The front idler of a rubber-track base runs on two taper bearings, each behind a mud seal. One part per side has to hold the bearing's inner ring in place, carry the seal's inner sleeve and keep stones off the seal.

Distances run outward from the inner ring's outer face:
- Fixed shaft: 32.05 diameter up to 17.
- Slide block that backs the part: face at 17.5.
- Cassette seal 45 x 70 x 12 with its own hard sleeve: from 2 to 14. The space up to 2 must stay free for the bearing's cage.
- Turning wheel: bore 70 with a 1 mm chamfer at its mouth, end face at 16.

Side load while steering: 4.2 kN from bearing to block. The idler works in mud and is hosed down. Yearly need: 800.

Bearing, seal and block line up on one shaft, so a turned ring does all three jobs. It is 17.5 mm long and fills the space from inner ring to block, so side load passes straight through it. The end face bears on the inner ring with about 560 mm², which makes 7.5 MPa.

The bore of 32 mm is a press fit of 0.05 on the shaft. The neck is 45 mm in diameter for the seal's sleeve, with a long, slight taper at its inner end so that the sleeve starts straight.

At 15 mm the ring widens to a head of 68 mm. This dips 1 mm into the wheel's chamfered mouth, with a gap of 1 to 2 mm all round. Mud has to turn two corners before it meets the seal.

The seal brings its own hard running surface, so plain C45 bar will do, unhardened and unground.

CAD program (CadQuery, mm):

```python
"""Idler collar."""

import cadquery as cq

LEAD_IN = 1
IDLER_BEARING, IDLER_SEAL = (35, 62, 18), (45, 70, 12)  # 32007 X, 54 kN static against 25 kN when steering at full recoil
CAGE_ROOM = 2
LABYRINTH = 1
IDLER_LAND_U = 8
IDLER_COLLAR_BORE = 32
BLOCK_U = 56
BLOCK_T = 25


def collar_outline(seal, length):
    """An end collar's outside, from the end that bears on the cone: the seal's seat, then the head that covers the seal."""
    neck, head, start, edge = seal[0] / 2, seal[1] / 2 - LABYRINTH, CAGE_ROOM + seal[2] + LABYRINTH, LEAD_IN / 2
    return [(neck - edge, 0), (neck, 2 * LEAD_IN), (neck, start), (head, start), (head, length - edge), (head - edge, length)]


bore = IDLER_COLLAR_BORE
seal = IDLER_SEAL
length = BLOCK_U - BLOCK_T / 2 - IDLER_LAND_U - IDLER_BEARING[2]

r, edge = bore / 2, LEAD_IN / 2
collar = (
    cq.Workplane("XZ")
    .polyline([(r, edge), (r + edge, 0), *collar_outline(seal, length), (r, length)])
    .close()
    .revolve(360, (0, 0, 0), (0, 1, 0))
)

result = collar
```
